The part that touches the floor on a mecanum wheel is wanted 144,000 times a year: a grippy cover for a hard nylon sleeve 21 mm long, 4 mm across at the middle and 3.6 at the ends. Nine such rollers stand round the wheel, their middles 18.5 mm from the axle and their axes at 45° to it, and together they must roll as one circle of 23 mm radius on smooth floors and tables. The hub's drum passes 13.4 mm from the axle under each roller's middle, its side faces stand 21.5 mm apart along the roller, and one roller may take 44 N.

A straight cylinder would touch the wheel's circle only at one point and bump at each handover. The roller's slanting axis moves away from the axle toward its ends, so at 10.3 mm from the middle the circle leaves a radius of only 3.2 mm for the tread, against 4.5 mm at the middle. An arc from 4.5 mm to 3.2 mm radius follows the circle within 0.1 mm.

The tread is 20.6 mm long, 0.2 mm short of the sleeve at each end, so it doesn't rub on the hub. Its outer edges are rounded by 0.5 mm. At the middle it clears the hub's drum by 0.6 mm.

I choose TPE of about 65 Shore A for grip, moulded straight over the nylon sleeve, which saves fitting and gluing 144,000 pieces. It must be a grade made to bond to nylon, since common TPE doesn't stick to it. The sleeve's belly locks it endways as well. The gate is at one end, off the running face.

CAD program (OpenSCAD, mm):

```openscad
// Roller tread.

$fn = 96;

WHEEL_R = 23;
ROLLER_PITCH_R = 18.5;
ROLLER_L = 21;
ROLLER_END_R = 3.2;
ROLLER_R = WHEEL_R - ROLLER_PITCH_R;
CORE_D = 4;
CORE_END_D = 3.6;
CORE_PROUD = 0.2;
EDGE_R = 0.5;

function arc(x, y, r, from, to, steps) =
    [for (i = [0 : steps]) let (a = from + (to - from) * i / steps) [x + r * cos(a), y + r * sin(a)]];

// Its barrel follows the wheel's circle.
module roller_tread() {
    end = ROLLER_L / 2 - CORE_PROUD;
    inside = CORE_D / 2 - (CORE_D - CORE_END_D) * end / ROLLER_L;

    // The barrel's arc, through both ends and the middle
    rise = ROLLER_R - ROLLER_END_R;
    barrel_r = (end * end + rise * rise) / (2 * rise);
    barrel_x = ROLLER_R - barrel_r;

    // The rounded edges, tangent to the barrel and the end faces
    edge_y = end - EDGE_R;
    edge_a = asin(edge_y / (barrel_r - EDGE_R));
    edge_x = barrel_x + (barrel_r - EDGE_R) * cos(edge_a);

    barrel = arc(barrel_x, 0, barrel_r, -edge_a, edge_a, 48);

    rotate_extrude()
        polygon(concat(
            [[inside, end], [CORE_D / 2, 0], [inside, -end]],
            arc(edge_x, -edge_y, EDGE_R, -90, -edge_a, 16),
            [for (i = [1 : len(barrel) - 2]) barrel[i]],
            arc(edge_x, edge_y, EDGE_R, edge_a, 90, 16)
        ));
}

roller_tread();
```
